Inside a glass insulator, the end of a steel pin stops 2.4 mm short of the cavity's roof, and something soft must fill that gap so that steel never bears on glass. The roof is flat out to 9.5 mm radius. The pin's end is flat to about 9.7 mm radius, except that it falls away from a centre ridge by 3.5° to both sides. The piece is fixed to the pin before the pin is lowered into place; mortar is then poured round both and cured warm. It must give way as the pin lengthens with heat. 500,000 a year.

Cork compresses without spreading sideways, so it still gives way when mortar surrounds it. Solid rubber, enclosed like this, would have nowhere to go.

The shape is a plain disc, which a steel-rule die cuts from sheet in one stroke. Its 9 mm radius keeps it on the flat of both the roof and the pin's end, clear of their rounded corners.

It is 3 mm thick in a 2.4 mm gap, so it is squeezed by 0.6 mm at the centre ridge. The pin's end falls by 9 × tan 3.5° = 0.55 mm at the disc's edge. The squeeze just covers that fall, so the cork touches over its whole face and keeps mortar from creeping between it and the steel. Glue holds it on the pin during assembly.

CAD program (build123d, mm):

```python
"""Pin pad."""

from build123d import *

PAD_T = 3
PAD_R = 9

with BuildPart() as pad:
    with BuildSketch():
        Circle(PAD_R)
    extrude(amount=PAD_T)

result = pad.part
```
